The user reads board thickness from a pointer that moves up and down with the sanding head. Please design the scale behind it.

The pointer's tip points right and travels 75 mm, from a thickness of 5 mm to one of 80 mm, at full size. The scale goes on a painted cast face of the frame. To the right of the tip the face is free for 18 mm, then it steps up; above and below there is ample room. The marks should start close to the tip without being hidden by it. The face is cast, so don't count on machined seats or tapped holes.

Fine dust and wiping hands will pass over it for years, and the marks must stay legible. One per machine, 1,500 a year.

Printed marks would wear under dust and wiping, so these are engraved 0.3 mm deep into a strip of 0.76 mm 5052 aluminium. The strip is thin enough to glue to a cast face, which needs no holes.

It is 15 mm wide, which fits the 18 mm beside the tip, and 90 mm long. That gives the 0 to 80 scale 5 mm beyond each end mark. The corners are rounded to 1 mm so that they don't catch a cloth.

Marks stand every 2 mm, since closer ones would be hard to tell apart at a glance. Every tenth millimetre has a long mark, 8.5 mm against 3.5 mm. All start 1.5 mm from the left edge, so that edge can lie just under the pointer's tip with the marks still in view.

Without numbers, the user would have to count long marks up from the bottom, and could easily read 10 mm wrong. So the tens from 0 to 80 are engraved beside their long marks, in the 5 mm that is free to the right of them. They are 3 mm high, and cut as deep and with the same 0.15 mm line as the marks. Their narrow figures of straight strokes keep two digits to 3.85 mm, which leaves about 0.5 mm on each side.

CAD program (CadQuery, mm):

```python
"""Height scale."""

import cadquery as cq

FOIL = 0.76
OPENINGS = (5, 80)


def ticks(marks, t):
    """Marks (from, to) to engrave into the top of a plate."""
    tools = cq.Workplane("XY", origin=(0, 0, t))
    for length in sorted({b[0] - a[0] for a, b in marks}):
        centres = [((a[0] + b[0]) / 2, a[1]) for a, b in marks if b[0] - a[0] == length]
        tools = tools.pushPoints(centres).slot2D(length + 0.15, 0.15).extrude(-0.3)
    return tools


# The strokes of a figure 1.65 wide and 3 high: centre, size, and the digits that have it
STROKES = [
    ((0, 1.425), (1.65, 0.15), "0235678"),
    ((0, 0), (1.65, 0.15), "234568"),
    ((0, -1.425), (1.65, 0.15), "023568"),
    ((-0.75, 0.7125), (0.15, 1.575), "04568"),
    ((0.75, 0.7125), (0.15, 1.575), "0123478"),
    ((-0.75, -0.7125), (0.15, 1.575), "0268"),
    ((0.75, -0.7125), (0.15, 1.575), "01345678"),
]


def numbers(values, t):
    """Numbers to engrave into the top of a plate, each to the right of its long mark."""
    figures = [(digit, 11.425 + 2.2 * k, z) for z in values for k, digit in enumerate(f"{z:2}")]
    engraving = cq.Workplane("XY", origin=(0, 0, t))
    for (x, y), size, digits in STROKES:
        centres = [(u + x, v + y) for digit, u, v in figures if digit in digits]
        engraving = engraving.pushPoints(centres).rect(*size).extrude(-0.3)
    return engraving


SCALE_TICKS = [((1.5, z), (5 if z % 10 else 10, z)) for z in range(0, OPENINGS[1] + 1, 2)]
SCALE_NUMBERS = range(0, OPENINGS[1] + 1, 10)

strip = (
    cq.Workplane("XY", origin=(0, -5, 0))
    .box(15, OPENINGS[1] + 10, FOIL, centered=False)
    .edges("|Z")
    .fillet(1)
    .cut(ticks(SCALE_TICKS, FOIL))
    .cut(numbers(SCALE_NUMBERS, FOIL))
)

result = strip
```
